- Fixes one side of a large plastic hood to a robot's deck.
- Datum: the point where a level M6 screw enters the foot. The screw runs toward the nose, through a 3 mm lug on the deck.
- The deck's crown lies 15.1 mm below the screw's axis.
- The hood's inner face is a given curved surface about 62 mm outboard of the axis. It leans with the hood's 9° draft.
- No holes may show on the hood's outside.
- The hood comes off for service, so the screw's thread must stand repeated use.
- Load: 300 N in any direction, from someone leaning on the hood.
- Up to 45 °C, damp, with ammonia. Number a year: 40.

The hood's face is curved and leaning, and it may not be drilled, so the foot has to fit it exactly and be bonded on. A printed PA12 block can copy that surface at no extra cost, and 40 a year do not pay for a mould.

The block is 30 mm high and 70 mm long. It reaches from 12 mm inboard of the screw to 0.1 mm short of the hood, which leaves the bond line. The bonded face is about 30 × 70 = 2,100 mm², so 300 N puts 0.14 MPa on the glue on average, and about 1.8 MPa at its edge if it pulls upward, 62 mm from the screw. The underside lies 0.1 mm above the deck's crown, so someone leaning on the hood soon presses the foot straight onto the deck.

Threads in nylon would wear out, so the bore takes an M6 insert 10 mm long, set with heat. The insert is bought in stainless steel, since brass can crack under load in damp ammonia. The bore goes 6 mm deeper, for the screw's tip. It is 8 mm wide, since 7 mm would be about 1 mm too narrow for the usual M6 insert. That still leaves 8 mm of nylon inboard of it.

CAD program (CadQuery, mm):

```python
"""Left side foot. The origin is where the screw enters; z runs toward the nose, y outboard, and x points down."""

import math
import cadquery as cq

WHEEL_D = 750
AXLE_X, AXLE_Z = 600, WHEEL_D / 2
GLUE = 0.1  # bond line
DECK_R = 395.5
DECK_T = 1
DECK_OUT = DECK_R + DECK_T
HOOD_TILT, HOOD_WALL, HOOD_DRAFT, HOOD_BASE = 30, 3.6, 9, 200
HOOD_ROWS = [(-660, 396, 322, 558, 55), (-520, 469, 388, 560, 55), (-380, 519, 432, 562, 55),
             (-240, 549, 457, 564, 55), (-100, 561, 462, 566, 52), (40, 556, 446, 566, 48),
             (180, 534, 403, 564, 40), (320, 492, 332, 560, 32), (460, 425, 240, 556, 30)]
SIDE_FOOT = (565, 515)  # the hood's screw
SIDE_FOOT_H = 30
HOOD = cq.Location((AXLE_X, 0, AXLE_Z), (0, HOOD_TILT, 0))
SIDE_SCREW_Z = AXLE_Z + DECK_OUT + 0.1 + SIDE_FOOT_H / 2


def hood_section(row, depth):
    """A section of the hood's skin, or of the surface that lies this deep under it."""
    x, crown, shoulder, half, blend = HOOD_ROWS[row]
    a, b = HOOD_ROWS[max(row - 1, 0)], HOOD_ROWS[min(row + 1, len(HOOD_ROWS) - 1)]
    crown_slope, shoulder_slope = [(b[k] - a[k]) / (b[0] - a[0]) for k in (1, 2)]
    fall, lean = 2 * (crown - shoulder) / half, math.tan(math.radians(HOOD_DRAFT))
    inward = depth * math.hypot(1, lean)
    drop = depth * math.hypot(1, shoulder_slope, fall) - inward * fall
    crown, shoulder, half = crown - depth * math.hypot(1, crown_slope), shoulder - drop, half + drop * lean - inward
    base = HOOD_BASE - depth
    foot = half + (shoulder - base) * lean
    section = (
        cq.Workplane("YZ", origin=(x, 0, 0))
        .moveTo(-half, shoulder)
        .threePointArc((0, crown), (half, shoulder))
        .lineTo(foot, base)
        .lineTo(-foot, base)
        .close()
        .val()
    )
    corners = [v for v in section.Vertices() if v.Z > (shoulder + base) / 2]
    return section.fillet2D(blend - depth, corners)


def hood_body(depth=0):
    return cq.Solid.makeLoft([hood_section(row, depth) for row in range(len(HOOD_ROWS))])


LEDGE_TOP = HOOD_WALL + GLUE
FOOT_INSERT = 10
INSERT_HOLE = 8  # for the usual M6 insert, set with heat; stainless steel, since the air holds ammonia

# Where the screw enters the foot, along z.
foot_frame = cq.Location((SIDE_FOOT[0], SIDE_FOOT[1], SIDE_SCREW_Z), (0, 90, 0))

hood = hood_body(LEDGE_TOP).moved(foot_frame.inverse * HOOD)
insert_hole = cq.Workplane("XY").circle(INSERT_HOLE / 2).extrude(FOOT_INSERT + 6)

result = (
    cq.Workplane("XY")
    .box(SIDE_FOOT_H, 100, 2 * (AXLE_X - SIDE_FOOT[0]), centered=(True, True, False))
    .translate((0, 38, 0))
    .intersect(cq.Workplane(obj=hood))
    .cut(insert_hole)
)
```
